- Job: cushion the end stop of a robot's swing axis. It surrounds an upright steel pin that a lug on the turning turret strikes from either side.
- Heights are from the pin's seat. The pin has a Ø32 mm collar up to 5 mm, then an Ø18 mm core up to 56 mm with a 0.5 mm chamfer at its tip. The root between them has a 2 mm radius.
- The lug covers heights from 41 mm to beyond the pin's tip.
- The turret's rim turns past 22 mm from the pin's axis and must not touch.
- Load: 7.8 kN from a slow push at the drive's peak; harder blows in a control fault, when the pin may bend.
- Indoors, with dust, drips and some grease.
- 300 a year.

The buffer must stay on a pin that bends, so a pushed-on sleeve would be a risk. I cast polyurethane directly round the core, where it bonds. An open mould suits 300 a year.

The body starts on the collar at its full Ø32 mm, so no edge overhangs, and narrows to Ø28 mm near the top. That taper lets it draw from the mould. It leaves 7 mm of cushion at the foot and 5 mm at the top, all round, because the lug comes from both sides. At its widest it clears the passing rim by 6 mm.

It ends at 55.5 mm, level with the start of the pin's chamfer, so the tip stays free and the lug's whole overlap below that is cushioned. The top edge is bevelled. At the foot, the bore follows the pin's 2 mm root radius, so no gap is left there.

CAD program (build123d, mm):

```python
"""Turret buffer."""

from types import SimpleNamespace as Sizes
from build123d import *

LEAD = 0.5
TURRET_BUFFER = Sizes(d=32, high=56, stud=24, length=36, relief=20, core=18, key=10)


def turned(profile):
    """The solid that a closed (radius, z) profile sweeps about z."""
    return Solid.revolve(Face(Wire.make_polygon([(r, 0, z) for r, z in profile])), 360, Axis.Z)


def edges_at(shape, z):
    return [e for e in shape.edges() if abs(e.bounding_box().min.Z - z) < 0.01 and abs(e.bounding_box().max.Z - z) < 0.01]


STOP_COLLAR, STOP_ROOT_R = 5, 2
pin = TURRET_BUFFER

r, top = pin.d / 2, pin.high - LEAD
with BuildPart() as part:
    add(turned([(pin.core / 2, STOP_COLLAR), (r, STOP_COLLAR), (r - 2, top - 1), (r - 3, top), (pin.core / 2, top)]))
    fillet(min(edges_at(part.part, STOP_COLLAR), key=lambda e: e.radius), STOP_ROOT_R)

result = part.part
```
